Five of these blades, 72 degrees apart, make up a 52-inch ceiling fan, reaching at most 665 mm from the axis, turning at up to 185 rpm, and 250,000 are needed a year. Each is held under the motor's flat lower face, the datum, by two M5 screws, with washers 15 mm across, in tapered posts, 9.8 mm across at the tip, 10.2 mm at the face and 4.4 mm high, 64 mm from the axis and 23 degrees either side of the root's centre line; the motor is 153 mm across at this face and no more than 157 mm up to 32 mm above it, where lugs and a rim begin that reach 172 mm, and the roots run between a standing housing, 201 mm across with its rim 34.5 mm above the datum, and a light pan, 187 mm across with its rim 9 mm below. The blade should look like wood and seem to grow out of the hub as an upright band with no bracket in sight, and it must survive a hand pressing 15 N at 620 mm from the axis.

Twist, root band and foot in one piece call for moulding: ABS, with printed grain under a clear coat. The band is pitched at 85 degrees, which leaves 5 degrees of draft, and stays 3.5 mm clear of both rims in height. Outward it flattens to between 9 and 16 degrees near the tip and widens to about 170 mm.

The sheet is 4.4 mm thick at the neck and 3.4 mm at the tip. A solid neck would sink, so a spine and 2.2 mm cross ribs stiffen it from above, out of sight from straight below. From the trailing side the spine shows, about 25 mm high, so the grain must cover it too.

The foot is 4.5 mm thick, 0.1 mm more than the posts, so it is nipped before the washers meet metal. Its holes taper with the posts and leave 0.3 mm of play. Ribs 8 mm deep stiffen it from below, inside the pan.

At 15 N I estimate 27 MPa and about 110 mm of bending, to be tested.

The part in CadQuery (millimetres):

```python
"""Blade, the way up it hangs. Z is the fan's axis, and the motor's lower face lies at z = 73.5."""

import cadquery as cq
from math import cos, hypot, radians, sin, sqrt

BLADES = 5
BLADE_T = 4.4
SEAM = 0.3
BAND_TOP_R, BAND_TOP_Z, BAND_LOW_R, BAND_LOW_Z = 95, 102.5, 92, 70
BLADE_ROWS = [
    *[(x, -sqrt(BAND_TOP_R**2 - x * x), BAND_TOP_Z, -sqrt(BAND_LOW_R**2 - x * x), BAND_LOW_Z, 0, 4) for x in (-62, -48, -32, -15)],
    (0, -95, 102.5, -92, 70, 0, 4), (20, -95, 102.5, -90.5, 70, -0.6, 4), (40, -95, 102.5, -87.5, 70, -1.6, 4),
    (65, -95.5, 102.5, -82, 70, -2.8, 4.2), (100, -97, 102.5, -74, 70.5, -2.8, BLADE_T), (140, -102, 102, -67, 71.5, 0, BLADE_T),
    (185, -113, 102, -62, 73.5, 4.5, BLADE_T), (235, -132.5, 101.5, -59, 75, 8.5, BLADE_T), (290, -159, 101, -58.5, 76, 9, 4.2),
    (350, -190, 100.5, -63.5, 76, 8, 4), (410, -222, 100, -73, 75, 6.5, 3.6),
    *[(*row, 3.4) for row in (
        (460, -247, 99.5, -85.5, 74, 5), (490, -261.5, 99.5, -95.5, 73.5, 4.5), (510, -269.5, 99, -104.5, 73, 4.5), (530, -272, 98.5, -114.5, 72.5, 4.5),
        (550, -268, 97.5, -125.5, 72.5, 3.5), (570, -256, 95.5, -137.5, 72, 2.5), (590, -236.5, 91.5, -149, 72, 1.5),
        (608, -216, 86, -159.5, 72, 0.5), (620, -202, 81.5, -166.5, 72, 0), (628, -192, 78, -171.5, 72, 0),
        (632, -186.5, 76, -175.5, 72.5, 0), (634, -182.5, 74.5, -179.5, 73.5, 0))]]
SPINE = {-32: (-74.5, 94), -15: (-79.5, 98), 0: (-81, 101), 20: (-81, 103), 40: (-81, 103), 65: (-80.5, 103),  # x: y and top
         100: (-77.5, 103), 140: (-74, 103), 185: (-74, 103.5), 235: (-80, 102), 290: (-92, 94)}
SPINE_T, TIES, TIE_T, RIB_DRAFT = 3.2, (-32, 0, 100, 140), 2.2, 0.01  # thicknesses at the top
Z_FOOT, FOOT_T, FOOT_EDGE, FOOT_RELIEF, THROAT_R = 69, 4.5, 45, 2.5, 8  # root inside the band
FOOT_RIB_T, FOOT_RIB_H, FOOT_RIB_R, FOOT_RIBS = 3, 8, 87.5, (-13, 13)
BLADE_SCREWS = [(64 * cos(radians(a)), 64 * sin(radians(a))) for a in (-90 - 23, -90 + 23)]
POST_HOLE = 10.3


def faired(rows, step):
    """Rows at even steps, on smooth curves through the given ones."""
    spans = [hypot(b[0] - a[0], 2 * max(abs(b[1] - a[1]), abs(b[3] - a[3]))) for a, b in zip(rows, rows[1:])]
    rates = [[(v - u) / h for u, v in zip(a, b)] for a, b, h in zip(rows, rows[1:], spans)]
    slopes = [rates[0], *([(p * k + q * h) / (h + k) for p, q in zip(a, b)] for a, b, h, k in zip(rates, rates[1:], spans, spans[1:])), rates[-1]]
    count, out = round(sum(spans) / step), []
    for i in range(count + 1):
        s, k = i * sum(spans) / count, 0
        while k < len(spans) - 1 and s > spans[k]:
            s, k = s - spans[k], k + 1
        t, h = s / spans[k], spans[k]
        out.append([(1 - t) ** 2 * ((1 + 2 * t) * a + t * h * p) + t * t * ((3 - 2 * t) * b + (t - 1) * h * q)
                    for a, b, p, q in zip(rows[k], rows[k + 1], slopes[k], slopes[k + 1])])
    return out


BLADE_SECTIONS = faired(BLADE_ROWS, 14)


def blade_line(row):
    """Leading edge, crown and trailing edge of a section's middle line."""
    x, y0, z0, y1, z1, camber, _ = row
    lead, trail = cq.Vector(x, y0, z0), cq.Vector(x, y1, z1)
    return lead, (lead + trail) / 2 + cq.Vector(1, 0, 0).cross(trail - lead).normalized() * camber, trail


def on_blade(row, u):
    """A point of a section's middle line, from the leading edge (-1) to the trailing edge (1)."""
    lead, crown, trail = blade_line(row)
    return (lead * (u - 1) + trail * (u + 1)) * (u / 2) + crown * (1 - u * u)


def blade_section(row):
    """A cambered sheet with round edges."""
    lead, crown, trail = blade_line(row)
    ways = [(on_blade(row, u + 0.1) - on_blade(row, u - 0.1)).normalized() * (row[-1] / 2) for u in (-1, 0, 1)]
    upper, lower = ([p + cq.Vector(side, 0, 0).cross(way) for p, way in zip((lead, crown, trail), ways)] for side in (1, -1))
    return cq.Wire.assembleEdges([
        cq.Edge.makeSpline(upper), cq.Edge.makeThreePointArc(upper[2], trail + ways[2], lower[2]),
        cq.Edge.makeSpline(lower[::-1]), cq.Edge.makeThreePointArc(lower[0], lead - ways[0], upper[0])])


def beyond_seam():
    """What belongs to the root ahead, toward -X; its face is drafted."""
    return (
        cq.Workplane("XZ")
        .polyline([(SEAM / 2, Z_FOOT), (SEAM / 2 + 0.4, Z_FOOT + 40), (-40, Z_FOOT + 40), (-40, Z_FOOT - 9), (SEAM / 2, Z_FOOT - 9)])
        .close()
        .extrude(140)
        .rotate((0, 0, 0), (0, 0, 1), -180 / BLADES)
    )


def spine_line(row):
    """The spine in a section: x, y, and the heights of root and top. It stands on the blade's middle line, or on the foot."""
    y, top = SPINE[row[0]]
    root = min((on_blade(row, k / 200) for k in range(201)), key=lambda p: abs(p.y - y))
    return row[0], y, root.z, top


def spine_section(x, y, root, top):
    wide, narrow = SPINE_T / 2 + RIB_DRAFT * (top - root), SPINE_T / 2
    return cq.Wire.makePolygon([(x, y - wide, root), (x, y + wide, root), (x, y + narrow, top), (x, y - narrow, top)], close=True)


def tie(row):
    """A cross rib between the neck and its spine."""
    x, y, root, top = spine_line(row)
    edge = [p for p in (on_blade(row, k / 8) for k in range(-8, 8)) if root + 1 < p.z < top - 2]
    corners = [*edge, cq.Vector(x, y, root + 0.5), cq.Vector(x, y, edge[0].z)]
    return cq.Solid.makeLoft([
        cq.Wire.makePolygon([p + cq.Vector(s * (TIE_T / 2 + RIB_DRAFT * (top - p.z)), 0, 0) for p in corners], close=True)
        for s in (-1, 1)])


rim = [(x, y - 0.5) for x, _, _, y, *_ in BLADE_ROWS if x < 70]
half, seam = radians(180 / BLADES), cq.Plane.XY().rotated((0, 0, 180 / BLADES - 90))  # x runs out along the seam behind, on the +X side
throat, inner = (seam.toWorldCoords((r, -FOOT_RELIEF)) for r in (BAND_TOP_R + 1, (FOOT_EDGE - FOOT_RELIEF * sin(half)) / cos(half)))
outline = (
    cq.Sketch()
    .polygon([*rim, (rim[-1][0], throat.y - 0.5), (throat.x, throat.y), (inner.x, -FOOT_EDGE), (rim[0][0], -FOOT_EDGE), rim[0]])
    .vertices(cq.NearestToPointSelector(throat.toTuple()))
    .fillet(THROAT_R)
)
foot = cq.Workplane("XY", origin=(0, 0, Z_FOOT)).placeSketch(outline).extrude(FOOT_T, taper=1)
for angle, r, y in [
    *[(a - 90, FOOT_RIB_R, 0) for a in FOOT_RIBS],
    (180 / BLADES - 90, FOOT_RIB_R + 2, -FOOT_RELIEF - 0.5 - FOOT_RIB_T / 2),
]:
    foot = foot.union(
        cq.Workplane("XY", origin=(0, 0, Z_FOOT))
        .transformed(rotate=(0, 0, angle))
        .center(r - 33 / 2, y)
        .rect(33, FOOT_RIB_T)
        .extrude(-FOOT_RIB_H, taper=1)
    )
post_hole = cq.Solid.makeCone(POST_HOLE / 2 - 0.1, POST_HOLE / 2 + 0.1, FOOT_T)
foot = foot.cut(
    cq.Workplane("XY", origin=(0, 0, Z_FOOT))
    .pushPoints(BLADE_SCREWS)
    .eachpoint(lambda loc: post_hole.moved(loc), True)
)

spine = cq.Solid.makeLoft([spine_section(*line) for line in faired([spine_line(row) for row in BLADE_ROWS if row[0] in SPINE], 14)])
blade = (
    cq.Workplane(obj=cq.Solid.makeLoft([blade_section(row) for row in BLADE_SECTIONS]))
    .union(foot)
    .union(cq.Workplane(obj=spine))
)
for row in BLADE_ROWS:
    if row[0] in TIES:
        blade = blade.union(cq.Workplane(obj=tie(row)))
blade = blade.cut(beyond_seam())

result = blade
```
